Link the steering arm of a driverless tractor to one front wheel's knuckle.

- The two joints are 289.6 mm apart, centre to centre, with the wheels straight.
- Each joint is a bought rod end with an M12 right-hand thread, tapped 22 mm deep. Its mouth is 50 mm from the joint's centre. A 6 mm lock nut goes against it.
- The wheels' toe is set here, so the length must adjust by a few millimetres.
- Greatest force along the link: 3.6 kN, push or pull, when the steering stalls against its stop.
- A bracket passes 34 mm above the line between the joints.
- It hangs in the open under the tractor, among water and grit.
- Each tractor has two: 300 a year.

A straight round bar is enough. It is 225.6 mm long, so each end enters its rod end by 18 mm, or 1.5 times the thread. That leaves 4 mm of tapped depth for screwing in. As both threads are right-hand, turning the bar doesn't change the length: to set the toe, one joint is unbolted and its rod end turned on the bar, 0.9 mm for each half turn.

Bright C45 bar of 16 mm needs turning only at its ends. Each has 32 mm of M12: 18 in the rod end, 6 under the lock nut and 8 to spare. Behind the thread, a 9.4 mm relief lets the die run out.

That relief is the weakest section, and 3.6 kN puts 52 N/mm² on it. Buckling is remote: 16 mm bar over 290 mm would stand some 75 kN. The diameter leaves 26 mm under the bracket. Zinc plating protects the threads, so that toe can still be adjusted later.

CAD program (build123d, mm):

```python
"""Tie rod."""

import math
from build123d import *

WHEELBASE = 1090
SIDES = (1, -1)  # right, left


def outline(points, radii=0):
    """A face through these corners, rounded; radii: one for all, or one for each."""
    radii = radii if isinstance(radii, (list, tuple)) else [radii] * len(points)
    face = Face(Wire.make_polygon([(x, y, 0) for x, y in points]))
    for point, radius in zip(points, radii):
        if radius:
            face = face.fillet_2d(radius, [face.vertices().sort_by_distance((*point, 0))[0]])
    return face if face.normal_at().Z > 0 else -face


def steps(start, *lengths):
    """(diameter, from, to) for each (diameter, end) along a turned piece."""
    ends = [start] + [end for _, end in lengths]
    return [(diameter, a, b) for (diameter, b), a in zip(lengths, ends)]


def contour(parts, edge=0.5, inside=False):
    """The (radius, z) corners of such steps, with a chamfer on each edge that faces an end of the piece."""
    sign, corners = -1 if inside else 1, []
    sizes = [sign * diameter for diameter, _, _ in parts]
    for k, (diameter, a, b) in enumerate(parts):
        r = diameter / 2
        first = min(edge, (sizes[k] - max(sizes[:k], default=-1e3)) / 2)
        last = min(edge, (sizes[k] - max(sizes[k + 1:], default=-1e3)) / 2)
        corners += [(r - sign * first, a), (r, a + first)] if first > 0 else [(r, a)]
        corners += [(r, b - last), (r - sign * last, b)] if last > 0 else [(r, b)]
    return [corner for corner, before in zip(corners, [None] + corners) if before is None or math.dist(corner, before) > 1e-6]


def revolved(corners, radii=0):
    with BuildPart() as part:
        with BuildSketch(Plane.XZ):
            add(outline(corners, radii))
        revolve(axis=Axis.Z)
    return part.part


KINGPIN_X = 325
ARM_Z, ARM_EYE, PITMAN_EYE, ROD_END_WIDTH, WASHER_T = 216, (-15, -145), (22, -175), 16, 2.5
ROD_Z = ARM_Z - WASHER_T - ROD_END_WIDTH / 2
ROD_EYES = [(Vector(side * PITMAN_EYE[0], WHEELBASE + PITMAN_EYE[1], ROD_Z), Vector(side * (KINGPIN_X + ARM_EYE[0]), WHEELBASE + ARM_EYE[1], ROD_Z)) for side in SIDES]
ROD_HALF = (ROD_EYES[0][1] - ROD_EYES[0][0]).length / 2 - 32
TIE_ROD_STEPS = steps(-ROD_HALF, (12, 32 - ROD_HALF), (9.4, 36 - ROD_HALF), (16, ROD_HALF - 36), (9.4, ROD_HALF - 32), (12, ROD_HALF))
outside = TIE_ROD_STEPS
inside = None
edge = 1

bore = contour(inside, edge, True) if inside else [(0, outside[0][1]), (0, outside[-1][2])]

result = revolved(contour(outside, edge) + bore[::-1])
```
